- Place: the side walls of the chamber where chilled air, about 12 °C, gathers before it leaves an air conditioner. Behind the steel wall is outdoor air of up to 55 °C.
- Datum: y from the indoor face toward outdoors, z from the floor.
- A steel coil rail stands on the wall and leans 30° outdoors. At z 1,365 its near face lies at y 56.7. The lining stays on the indoor side of it.
- Foam plugs below end at z 1,376. The roof's welded flange begins at z 1,876.
- Nuts for the wall flange stand on the side wall and reach y 32.4. The building's wall meets the unit at about y 42 to 47, and only what lies beyond is exposed to the weather.
- It goes in by hand, through the front, after all brazing.
- Two a unit, one on each wall: 4,000 a year.

The exposed patch of wall is nearly a triangle, bounded by the leaning rail, the roof flange and the line of the building's wall. I fill it with one flat pad of self-adhesive foam, 10 mm thick and cut with a rule die.

Its front edge is upright at y 42, where the outdoor side begins and well clear of the nuts. The rear edge follows the rail at 30° and stays about 3 off it, so the pad drops in without trimming. It stands 498 high, from the plugs to 2 below the roof flange, and widens from 17 at the foot to 305 at the top.

The area is 0.08 m². At 0.035 W/mK and 43 K across the foam, each pad lets in at most 0.08 x 3.5 x 43 = 12 W, which is small beside several kilowatts of cooling. One die cuts the pads for both walls; only the adhesive goes on opposite faces.

CAD program (build123d, mm):

```python
"""Plenum lining. Downstream of the evaporator rail."""

import math
from build123d import *

T_HEAVY = 2
TAB = 22  # spot-weld flange
HEIGHT = 1900
Z_ROOF = HEIGHT - T_HEAVY
LEAN = 30
Z_TRAY = 1113
TRAY_H = 181
LINING = 10
Y_FLANGE = 42
Y_EVAP = 55
Z_EVAP = 1365
PAN_PLUG = (32, 82)


def at_x(x):
    return Plane.YZ.offset(x)


def outline(plane, points):
    with BuildSketch(plane) as sketch:
        Polygon(*points, align=None)
    return sketch.sketch


low, top, slope, rail = Z_TRAY + TRAY_H + PAN_PLUG[1], Z_ROOF - TAB - 2, math.tan(math.radians(LEAN)), Y_EVAP - 2
with BuildPart() as lining:
    extrude(outline(at_x(0), [(Y_FLANGE, low), *[(rail + (z - Z_EVAP) * slope, z) for z in (low, top)], (Y_FLANGE, top)]), LINING / 2, both=True)

result = lining.part
```
